- Closes an ankle hinge on its outside and keeps the upper leaf on the pivot.
- Datum: the leaf's outer face, on the pivot axis.
- The pivot is 5.96 mm across, ends 3.95 mm above the datum and has an M3 thread in its end. The cap is fixed to it and turns with it.
- A bush of 8 mm diameter stands 0.5 mm out of the leaf.
- Between leaf and cap runs a loose thrust washer: 34 mm across, 12.3 mm bore, 1 mm thick. It needs 0.15 mm of play and must stay centred.
- A side bar on the leaf begins 22 mm from the axis.
- The two leaves lie 3.4 mm apart, middle to middle, and carry 450 N at worst, so 1.5 N m tries to tilt them.
- The other leg swings past: no edge or screw head may catch.
- Yearly need: 40.

The play has to come out right without adjustment, so the cap seats hard on the pivot's end. That seat is 3.4 mm deep, which holds the rim 0.55 mm off the leaf. A recess 0.6 mm deep then leaves 1.15 mm for the 1 mm washer, hence 0.15 mm of play. At 34.3 mm across, the recess also centres the washer.

Everything is round, so the cap is turned from 6061 bar: the dome first, then the underside in soft jaws.

The washer bears on a ring between 28 and 34 mm diameter. Far out, the tilting load is small: 1.5 N m at 17 mm is about 90 N. Inside that ring the underside is hollowed, which saves mass and clears the bush.

The outside is 40 mm across, 2 mm short of the side bar. A 50 mm dome radius runs from a 1.5 mm rim to a height of 6 mm. The M3 screw is countersunk, so nothing stands out. Left sharp, the rim's two outer edges could catch on the other leg, so both have a 0.3 mm break.

CAD program (CadQuery, mm):

```python
"""Hinge cap. Origin: the rim's face on the pivot axis, 0.55 mm outside the leaf; Z points outward."""

import cadquery as cq

CLEAR = {3: 3.4, 4: 4.5, 5: 5.5, 6: 6.2}
SINK = 2.24  # countersunk head over thread diameter, ISO 10642
EDGE = 0.3  # break of the rim's outer edges, which pass the other leg
CAP_D, CAP_H, CAP_RIM, CAP_CROWN_D, CAP_DOME_R = 40, 6, 1.5, 9, 50
CAP_RECESS_D, CAP_RECESS = 34.3, 0.6  # takes the outer thrust washer
CAP_LAND_D, CAP_LAND_H, CAP_SEAT_D, CAP_SEAT = 28, 2.6, 13, 3.4  # hollow underside

recess = CAP_RECESS_D / 2
cap = (
    cq.Workplane("XZ")
    .moveTo(CAP_CROWN_D / 2, CAP_H)
    .lineTo(0, CAP_H)
    .lineTo(0, CAP_SEAT)
    .lineTo(CAP_SEAT_D / 2, CAP_SEAT)
    .lineTo(CAP_LAND_D / 2, CAP_LAND_H)
    .lineTo(CAP_LAND_D / 2, CAP_RECESS)
    .lineTo(recess, CAP_RECESS)
    .lineTo(recess, 0)
    .lineTo(CAP_D / 2 - EDGE, 0)
    .lineTo(CAP_D / 2, EDGE)
    .lineTo(CAP_D / 2, CAP_RIM - EDGE)
    .lineTo(CAP_D / 2 - EDGE, CAP_RIM)
    .radiusArc((CAP_CROWN_D / 2, CAP_H), -CAP_DOME_R)
    .close()
    .revolve(360, (0, 0), (0, 1))
    .faces(">Z")
    .workplane(origin=(0, 0, CAP_H))
    .cskHole(CLEAR[3], SINK * 3, 90)
)

result = cap
```
